- Supports one end of the work on a dividing head, in a 60 degree centre hole.
- Fits a Morse 2 socket: 17.78 mm at the mouth, narrowing by 0.04995 mm per mm for 55.7 mm, then a plain 15 mm bore.
- The socket's mouth is the datum. A flange with a 28.6 mm bore surrounds the centre and ends 7 mm in front of it. The point must stand at least 25 mm clear of the flange, to give the cutter room.
- Load: 1,000 N across the axis, 10 mm behind the point.
- Held by its taper alone, and knocked out with a bar from behind.
- The work may rub on the point; coolant and chips.
- 1,500 a year.

The point must resist wear and the shank must hold its taper, so I use 100Cr6, turned, hardened and ground on both.

The shank follows Morse 2 and is 64 mm long. Its small end is 14.6 mm, so it runs on into the 15 mm bore without touching and the taper seats over the socket's full length. There is no tang, because a bar from behind pushes on the plain end.

In front of the socket the taper runs out to an 18 mm collar, then steps to 16.5 mm before the 60 degree point. The tip is 41.5 mm from the gauge line, which sits 0.6 mm inside the mouth once the taper is wrung in, so the tip stands almost 34 mm clear of the flange. A longer point would only add bending. As it is, the load acts 31.5 mm from the gauge line: 31,500 Nmm / 552 mm³ = 57 MPa, low for hardened steel. The tip has a 0.6 mm flat, so it doesn't chip.

CAD program (FreeCAD, mm):

```python
"""Centre. Morse 2 shank, gauge line at z = 0, and a 60 degree point.

Wrung in, the gauge line sits 0.6 mm inside the socket's mouth.
"""

import math
import FreeCAD as App
import Part
from FreeCAD import Vector

MORSE_D, MORSE_TAPER, MORSE_L = 17.78, 0.04995, 64  # Morse 2 taper, DIN 228
CENTRE_COLLAR = 18
CENTRE_STEP = 13.5
CENTRE_D = 16.5
CENTRE_TIP = 41.5
CHAMFER = 1


def tan(angle):
    return math.tan(math.radians(angle))


def morse(depth):
    return MORSE_D - MORSE_TAPER * depth


def section(*corners):
    """Half section about Z; a corner is (diameter, z)."""
    points = [Vector(d / 2, 0, z) for d, z in corners]
    return Part.Face(Part.makePolygon(points + points[:1]))


point = CENTRE_TIP - (CENTRE_D - 0.6) / 2 / tan(30)

# The chamfer is measured along the end face and along the taper
chamfer_z = -MORSE_L + CHAMFER * math.cos(math.atan(MORSE_TAPER / 2))

profile = section(
    (0, -MORSE_L),
    (morse(MORSE_L) - 2 * CHAMFER, -MORSE_L),
    (morse(-chamfer_z), chamfer_z),
    (CENTRE_COLLAR, (CENTRE_COLLAR - MORSE_D) / MORSE_TAPER),
    (CENTRE_COLLAR, CENTRE_STEP - 0.75),
    (CENTRE_D, CENTRE_STEP),
    (CENTRE_D, point),
    (0.6, CENTRE_TIP),
    (0, CENTRE_TIP),
)

result = profile.revolve(Vector(0, 0, 0), Vector(0, 0, 1), 360)
Part.show(result)
```
